Job: close the underside of a drone's rear right arm, form its lower hinge bearing, and stand the aircraft on the ground.

All sizes are from the hinge axis, with z 0 at the hub's underside and the folded arm along +y. The ground is at z −5.3. The body offers a fixed post, 4.6 mm across, up to z 2.0.

The arm above is a channel: a 12 mm hub, hollow to 8.6 mm; a shank about 9 mm wide; and a 20 mm pod around the motor at (9.5, 84). Its lower edge is at z 2.2 by the hub and climbs 1.2 mm from about 24 mm out. Three 0.7 mm motor leads run inside. One 1.2 × 4 thread-forming screw comes down through the arm at (3.1, 10.5), its head at z 5.9, in a boss that ends at z 4.8; at (7.8, 69) the arm has a pilot hole for another from below.

A hard landing puts 7 N on the foot. Expect grass and paving.

I make the cover as a shallow ABS tray with a floor of 1.1 mm. It follows the arm's outline and its 1.2 mm climb, so both halves meet along one seam and the leads keep their room.

At the hinge, a 10 mm boss has a 4.8 mm bore, which leaves 0.1 mm a side on the body's post. A half-ring rises 1 mm from it into the hollow hub. At 8.35 mm across it fits the 8.6 mm hollow closely, so side load, and any pull away from the hinge, passes into the hub and not through the screws. The ring stands only on the side away from the motor, because the leads come in on the other; a knock on the arm's tip toward the hinge still goes through the screws.

The leg grows from the tray under the motor, where the load comes from. It tapers from 10 × 10 mm to 5.4 × 4.6 mm at the ground. It is hollow, with a 1.4 mm sole, to avoid a thick lump that would sink as it cools.

A post near the hinge receives the screw from above; the screw by the pod has its head sunk in the underside.

The part in CadQuery (millimetres):

```python
"""Rear right arm cover."""

import math
import cadquery as cq

DRAFT = 1
WALL = 1.1
PLAY = 0.1  # a side, on moulded journals and pilots
ARM_SCREW = (1.2, 4, 2.3, 1, 0.95)
REAR_HINGE, REAR_MOTOR = (24.5, -42, 5.3), (9.5, 84)
REAR_SHANK = [(4.6, -0.5), (13.5, 78), (4.3, 79), (-4.6, 0.5)]
REAR_RAMP = ((2.7, 24), 83.5, 11, 1.2)  # where the shank starts to climb, the way it climbs, run, rise
REAR_ARM_SCREWS = [(3.1, 10.5), (7.8, 69)]  # from above at the root, from below at the pod
REAR_LEG = 10
ARM_H, ARM_SEAM = 7, 2.2
HUB_D, POD_D = 12, 20
PIVOT_D = 4.6
TOWARD_HUB = math.degrees(math.atan2(-REAR_MOTOR[1], -REAR_MOTOR[0]))


def turned(point, angle, about=(0, 0)):
    c, s = math.cos(math.radians(angle)), math.sin(math.radians(angle))
    return (about[0] + c * point[0] - s * point[1], about[1] + s * point[0] + c * point[1])


def oblong(x, y, width, length, z):
    return [cq.Vector(x + u * width / 2, y + v * length / 2, z) for u, v in ((1, 1), (-1, 1), (-1, -1), (1, -1))]


def outline(points, inset=0):
    """The corners, counterclockwise, with all sides moved in by the inset."""
    count = len(points)
    corners = [cq.Vector(*p) for p in points]
    ways = [(corners[(k + 1) % count] - corners[k]).normalized() for k in range(count)]
    return [corners[k] + (ways[k] - ways[k - 1]) * (inset / ways[k - 1].cross(ways[k]).z) for k in range(count)]


def tapered(a, b, radius):
    """Flat flanks from one oblong to another, with their four edges rounded."""
    loops = [a, b] + [[a[k - 1], a[k], b[k], b[k - 1]] for k in range(4)]
    faces = [cq.Face.makeFromWires(cq.Wire.makePolygon(p, close=True)) for p in loops]
    solid = cq.Solid.makeSolid(cq.Shell.makeShell(faces))
    return cq.Workplane(obj=solid).edges("not #Z").fillet(radius)


def post(at, d, z0, z1, draft=DRAFT):
    """A round post or hole, d across at z0, narrowing to z1."""
    height = abs(z1 - z0)
    if draft:
        solid = cq.Solid.makeCone(d / 2, d / 2 - height * math.tan(math.radians(draft)), height)
    else:
        solid = cq.Solid.makeCylinder(d / 2, height)
    plane = cq.Plane(origin=(at[0], at[1], z0), xDir=(0, 1, 0), normal=(0, 0, z1 - z0))
    return cq.Workplane(obj=solid.moved(cq.Location(plane)))


def arm_prism(z0, z1, draft=DRAFT, inset=0, hub=HUB_D):
    """Hub, shank and motor pod drawn from z0 to z1, narrowing by the draft."""
    corners = outline(REAR_SHANK, inset)
    plan = (
        cq.Sketch()
        .polygon(corners + corners[:1])
        .push([REAR_MOTOR])
        .circle(POD_D / 2 - inset)
        .reset()
        .clean()
        .vertices(cq.selectors.BoxSelector((0, 70, -1), (20, 80, 1)))  # the necks
        .fillet(7 + inset)
        .reset()
    )
    return (
        cq.Workplane("XY", origin=(0, 0, z0))
        .placeSketch(plan)
        .extrude(z1 - z0, taper=draft)
        .union(post((0, 0), hub, z0, z1, draft))
    )


def beneath(z):
    """All that lies under the level z of the hub, which climbs with the shank."""
    start, way, run, rise = REAR_RAMP
    side = (
        cq.Sketch()
        .polygon([(-60, z), (-60, -70), (110, -70), (110, z + rise), (run - 1.5, z + rise), (1.5, z), (-60, z)])
        .vertices(cq.selectors.BoxSelector((0, -1, -1), (run, 10, 1)))
        .fillet(7.5)
        .reset()
    )
    plane = cq.Plane(origin=(*start, 0), xDir=(*turned((1, 0), way), 0), normal=(*turned((0, -1), way), 0))
    return cq.Workplane(plane).workplane(offset=-70).placeSketch(side).extrude(140)


def under_edges(part):
    """The edges between an arm's flanks and its underside."""
    faces = [f for f in part.faces().vals() if f.normalAt().z < -0.5]
    edges = [e for f in faces for e in f.Edges()]
    return [e for e in edges if sum(e.isSame(other) for other in edges) == 1]


def leg(inset, z0, z1):
    heel, toe = (turned((-reach, 0), TOWARD_HUB, REAR_MOTOR) for reach in (3.3, 5.6))
    return tapered(
        oblong(*heel, REAR_LEG - 2 * inset, 10 - 2 * inset, z0),
        oblong(*toe, 5.4 - 2 * inset, 4.6 - 2 * inset, z1),
        2 - inset,
    )


def make_rear_right_arm_cover():
    rise = REAR_RAMP[3]
    root, far = REAR_ARM_SCREWS
    floor = -REAR_HINGE[2]

    cover = arm_prism(rise + ARM_SEAM + 0.1, -1, 0.5).cut(beneath(0))
    cover = cover.newObject(under_edges(cover)).fillet(0.9)
    cover = cover.intersect(beneath(ARM_SEAM)).union(leg(0, rise + 0.5, floor))
    cover = cover.cut(
        arm_prism(rise + ARM_SEAM + 0.1, 0, inset=WALL + 0.05, hub=HUB_D - 3.4).cut(beneath(WALL))
    )
    cover = cover.cut(leg(WALL, rise + WALL + 0.1, floor + 1.4))

    # the eye that turns on the body's post, with a lip that passes its load to the hub
    cover = cover.union(post((0, 0), HUB_D - 2, WALL - 0.1, ARM_SEAM, 0))
    lip = (
        post((0, 0), HUB_D - 3.65, ARM_SEAM - 0.1, ARM_SEAM + 1, 0)
        .cut(post((0, 0), HUB_D - 5.8, 0, ARM_H, 0))
        .intersect(
            cq.Workplane("XY")
            .box(HUB_D, 2 * HUB_D, ARM_H, centered=(False, True, False))
            .rotate((0, 0, 0), (0, 0, 1), TOWARD_HUB)
        )
    )
    cover = cover.union(lip).cut(post((0, 0), PIVOT_D + 2 * PLAY, 0, ARM_SEAM, 0))
    cover = (
        cover.edges("%CIRCLE")
        .filter(lambda e: abs(e.radius() - PIVOT_D / 2 - PLAY) < 0.01 and abs(e.Center().z) < 0.01)
        .chamfer(0.3)
    )

    # the root's post, with the hole that its screw forms its thread in
    cover = cover.union(post(root, 2.7, WALL - 0.1, ARM_H - 2.2)).union(post(root, 3.7, WALL - 0.1, ARM_SEAM, 0))
    cover = cover.cut(post(root, ARM_SCREW[4], ARM_H - 2.2, ARM_H - 1.1 - ARM_SCREW[1] - 0.6, 0))

    # a counterbore from outside to the head's seat, and the clearance hole on to inside
    seat, outside, inside = rise + 1.1, rise, rise + ARM_SEAM
    lean = 2 * abs(outside - seat) * math.tan(math.radians(DRAFT))
    cover = cover.union(post(far, 4.6, rise + 0.5, inside))
    cover = cover.cut(post(far, ARM_SCREW[2] + 0.4 + lean, outside, seat))
    return cover.cut(post(far, ARM_SCREW[0] + 0.25, seat, inside, 0))


result = make_rear_right_arm_cover()
```
